On a ceiling carriage the end part of a formed plastic cover has to be held against the edge of an 8 mm steel deck, and the sheet hood above needs tying to the same place. Take the left of two M4 threads in the deck's edge as datum; the other is 52 mm to its right. The cover's 3 mm wall lies over the edge, with its outer face 3.4 mm in front of it, and the edge is straight from 45 mm left of the datum onward. The hood's side wall stands 29.4 mm behind that face. Its flat part reaches from 16 mm left to 88 mm right of the datum and ends 96.5 mm above it, with M4 nuts 34.5 mm above each thread. Expect the cover's own weight and a 100 N tug. The place is visible, and 160 are needed a year.

One flat plate can do both jobs, because the hood's offset is easily made up by spacer tubes behind it. I laser-cut it from 2 mm DC01 and powder coat it white like its surroundings; there is nothing to bend.

The lower edge is a long foot, from 45 mm left to 77 mm right of the datum. It starts where the deck's edge becomes straight, and presses the plastic wall over its whole length, where two bare screw heads would load it at two points. Above, the plate steps in to 8 mm left of the datum, so that it stays in front of the hood's flat side and does not stand out past its bent corner. A slanted edge joins the two widths. The top ends level with the hood. Four 4.5 mm holes take M4 screws: two into the deck, two through the spacers into the hood's nuts.

CAD program (build123d, mm):

```python
"""Cover stay. x runs to the right, y inward and z up from the deck's top; the brief's datum, the left thread's mouth in the deck's edge, lies at (-220, -262, -4.5)."""

import math
from functools import cache
from build123d import *

CLEARANCE = {3: 3.4, 4: 4.5, 5: 5.5, 6: 6.6, 8: 9, 10: 11, 12: 13.5}
SHEET = 2  # this plate and the hood
DECK_HALF = 262
DECK_T = 8
HOOD_HEIGHT = 92
BOWL_WALL = 3
STAY_X, STAY_SCREW_X, STAY_SCREW_Z, STAY_TOE = (-228, -143), (-220, -168), 30, (-265, 37)
WAYS = {"+x": (1, 0, 0), "-x": (-1, 0, 0), "+y": (0, 1, 0), "-y": (0, -1, 0), "+z": (0, 0, 1), "-z": (0, 0, -1)}
CUT = Mode.SUBTRACT


def grid(first, second):
    return [(a, b) for a in first for b in second]


def spots(way, level, points):
    """Places on the plane at that level, given by the two other coordinates; their z points out along way."""
    k = "xyz".index(way[1])
    return [Location(Plane((*p[:k], level, *p[k:]), (0, 1, 0) if k == 0 else (1, 0, 0), WAYS[way])) for p in points]


def deeper(places, depth):
    return [at * Pos(0, 0, -depth) for at in places]


def rounded_path(points, closed):
    """Lines through the points; a point (a, b, radius) is rounded."""
    flat, ends = [Vector(p[0], p[1]) for p in points], []
    for k, p in enumerate(points):
        here = flat[k]
        if len(p) < 3 or not p[2]:
            ends.append((here, None, here))
            continue
        back, on = (flat[k - 1] - here).normalized(), (flat[(k + 1) % len(flat)] - here).normalized()
        half = math.radians(back.get_angle(on)) / 2
        reach = p[2] / math.tan(half)
        ends.append((here + back * reach, here + (back + on).normalized() * (p[2] / math.sin(half) - p[2]), here + on * reach))
    edges = []
    for k, (start, middle, end) in enumerate(ends):
        if middle is not None:
            edges.append(Edge.make_three_point_arc(start, middle, end))
        following = ends[(k + 1) % len(ends)][0]
        if (closed or k < len(ends) - 1) and (following - end).length > 1e-6:
            edges.append(Edge.make_line(end, following))
    return Wire(edges)


def outline(points, *voids):
    face = Face(rounded_path(points, True), [v if isinstance(v, Wire) else rounded_path(v, True) for v in voids])
    return face if face.normal_at().Z > 0 else -face


def prism(axis, span, section, mode=Mode.ADD, taper=0):
    """Extrudes a section, given in the two other coordinates, from one end of span to the other."""
    face = section if isinstance(section, Face) else outline(section)
    plane = {"x": Plane.YZ.offset(span[0]), "y": Plane.XZ.offset(-span[0]), "z": Plane.XY.offset(span[0])}[axis]
    way, face = Vector(WAYS["+" + axis]) * math.copysign(1, span[1] - span[0]), plane * face
    return extrude(face if face.normal_at().dot(way) > 0 else -face, abs(span[1] - span[0]), taper=taper, mode=mode)


def holes(places, diameter, depth, above=0):
    """Holes into the face; above clears what stands proud of it."""
    with Locations(*deeper(places, -above)):
        Cylinder(diameter / 2, depth + above, align=(Align.CENTER, Align.CENTER, Align.MAX), mode=CUT)


def clear(places, thread, depth, above=0):
    holes(places, CLEARANCE[thread], depth, above)


BOWL_RIM = BOWL_WALL + 0.4  # outside the deck
BOWL_SCREW_Z, STAY_Y = -DECK_T / 2 - 0.5, -DECK_HALF - BOWL_RIM
STAY_FEET, STAY_SCREWS = (spots("-y", STAY_Y - SHEET, grid(STAY_SCREW_X, [z])) for z in (BOWL_SCREW_Z, STAY_SCREW_Z))


@cache
def make_cover_stay():
    (left, right), (toe, knee), bottom = STAY_X, STAY_TOE, BOWL_SCREW_Z - 10
    with BuildPart() as part:
        prism("y", (STAY_Y - SHEET, STAY_Y), [(toe, bottom, 2), (right, bottom, 2), (right, HOOD_HEIGHT, 4), (left, HOOD_HEIGHT, 10), (left, knee, 4), (toe, 4, 4)])
        clear(STAY_FEET + STAY_SCREWS, 4, SHEET)
    return part.part


result = make_cover_stay()
```
